Where the table's head section hinges, each side rail needs a support for the hinge screw. Two per table, 600 a year.

Datum is the hinge axis, which runs across the table 14 mm above the top of a 25 mm wide steel rail. The screw comes from the table's middle. Its 12 mm shoulder stops against the support's inner face, which is flush with the rail's inner face, and its M10 thread is 16 mm long. The section's side plate turns on the shoulder, with its mid-plane 10.5 mm from that face.

When someone sits on the end of the section, the plate loads the screw with up to 3 kN, mostly upwards. Cushions pass 16 mm above the axis. A rubber foot, 18 mm across and 2 mm thick, is glued on the support's top and must not stand higher than that.

The screw needs a deep thread close above a thin-walled rail, so the support is a solid block: 25 mm square S355 bar, 28 mm long, welded upright on the rail.

The bar matches the rail's width, so its inner face comes out flush and the weld can run along the rail's edges. The M10 thread goes right through on the hinge axis, at mid-height. The screw gets its full 16 mm of engagement, which a tube's wall could not give. The top ends 14 mm above the axis, 2 mm below the cushions, which is just what the rubber foot takes.

The load acts 23 mm from the block's centre. Across the tapped hole, where the block is weakest, that gives 3,000 × 23 / 1,560 = 44 MPa in bending, and the upward pull adds 3,000 / 375 = 8 MPa. S355 yields at 355 MPa, so at 52 MPa it has plenty in hand.

It is sawn, drilled and tapped, and coated with the rail while the thread is masked.

The part in FreeCAD (millimetres):

```python
"""Hinge post."""

import FreeCAD as App
import Part
from FreeCAD import Vector

RAIL = (25, 50, 2)
RAIL_Z = 565
RAIL_TOP = RAIL_Z + RAIL[1] / 2
HINGE_Z = 604

start = RAIL_TOP - HINGE_Z
end = 14

post = Part.makeBox(
    RAIL[0], RAIL[0], end - start, Vector(-RAIL[0] / 2, -RAIL[0] / 2, start)
)
hole = Part.makeCylinder(
    10 / 2, RAIL[0] + 2, Vector(-RAIL[0] / 2 - 1, 0, 0), Vector(1, 0, 0)
)

result = post.cut(hole)
Part.show(result)
```
